A round food cup of polypropylene is closed from below by a sliding steel plate. Design the seal between them. It stays on the cup, goes through the dishwasher with it, and must hold wet food without stalling a small motor: aim at a drag of 3 to 6 N.

Datum: the underside of the cup's flange, mm. The outlet in it is 68 × 56 with corner radius 14. The plate's top face runs 1.0 to 1.4 below the flange, as its guides have play; the scatter of cup and plate can let it down to 1.7. It slides off lengthwise by 70.5 until the outlet is open, then comes back, so its edge leaves the seal on the way out and must run under it again on the way back. Outside the outlet the flange is free for 3 all round; beyond that stand runners and a stop. Food falls through the middle. One a machine, 2,000 a year.

A seal that cannot be lost or trap food behind it is best moulded onto the cup, so I overmould TPE of 60 Shore A under the flange. Its base is a ring 0.75 thick, 2.5 wide outside the outlet, within the 3 available.

The plate's height varies by 0.4, and with the scatter by up to 0.7. A solid ring squeezed that much would change its force greatly, so the seal is a thin cantilever lip, about 0.65 thick, that reaches 5.9 into the outlet. Its bead hangs 2.5 below the flange. The plate therefore bends it by 1.1 to 1.5, or by 0.8 at the worst of the scatter, and it stays in contact at either end of the play. I expect about 4.8 N of pressure and similar drag at a bend of 1.2, to be measured. The force follows the bend, at about 4 N per mm: 6 N at 1.5, 4.4 N at 1.1 and 3.2 N at 0.8, which keeps to the 3 to 6 N aimed at. A bead that hung only 1.9 below the flange, on a lip 0.7 thick with 5 N per mm, would miss the 3 N whenever the plate runs more than 1.3 below the flange, and would press with only 1 N at the worst of the scatter. Whether the seal holds wet food must be measured with the plate at its lowest too.

The bead slopes on both sides, because the returning edge meets it from outside at one end of the outlet and from inside at the other. On the way out the lip only drops off the edge.

The inner slope runs up to 0.9 below the flange, 0.1 above the highest plate. If it ended at 1.2, it would be 0.2 too low for a plate that runs at 1.0: the edge would butt against the lip's blunt end and could tuck it under. The long slope is why the lip reaches 5.9 into the outlet, and it leaves 56 × 44 free for the food. The deep bead tilts the lip steeply as the edge runs under it, so the return must be tried with the plate at its highest and the lip dry.

The part in build123d (millimetres):

```python
"""Cup wiper, the seal under the cup. The flange's underside is at z = 6.1 and the outlet's middle at x = -7; the plate (shutter) slides off toward +x."""

from build123d import *

THROAT_X = -7
THROAT_L = 68
THROAT_W = 56
THROAT_R = 14
FLANGE_Z = 6.1
SHUTTER_Z = 4
SHUTTER_T = 0.8
SHUTTER_TOP, WIPER_BEND, WIPER_BEAD, WIPER_REACH = SHUTTER_Z + SHUTTER_T, 1.2, 2.7, 5.9
CUT = Mode.SUBTRACT


def tub(w, d, r, *levels, at=(0, 0)):
    """A block with round corners whose outline is set in by a given amount at each height: levels are (z, inset)."""
    with BuildPart() as block:
        for z, inset in levels:
            with BuildSketch(Plane.XY.offset(z)), Locations(at):
                if min(w, d) <= 2 * r:
                    Circle(r - inset)
                elif r:
                    RectangleRounded(w - 2 * inset, d - 2 * inset, r - inset)
                else:
                    Rectangle(w - 2 * inset, d - 2 * inset)
        loft(ruled=True)
    return block.part


def throat(w, *levels):
    return tub(THROAT_L, w, THROAT_R, *levels, at=(THROAT_X, 0))


def wiper_room(w):
    """The room inside the lip. The bead's inner slope ends 0.1 above the highest plate, so that the returning edge runs under it."""
    return throat(w, (SHUTTER_TOP - WIPER_BEND, WIPER_BEAD + 0.15), (FLANGE_Z - 0.9, WIPER_REACH), (SHUTTER_TOP + 0.7, WIPER_REACH), (FLANGE_Z, 0))


w = THROAT_W

with BuildPart() as lip:
    add(throat(w, (SHUTTER_TOP - WIPER_BEND, WIPER_BEAD - 0.15), (FLANGE_Z - 0.78, 1.3), (FLANGE_Z - 0.75, -2.4), (FLANGE_Z, -2.5)))  # leaves the lip 0.65 thick beside the bead
    add(wiper_room(w), mode=CUT)

result = lip.part
```
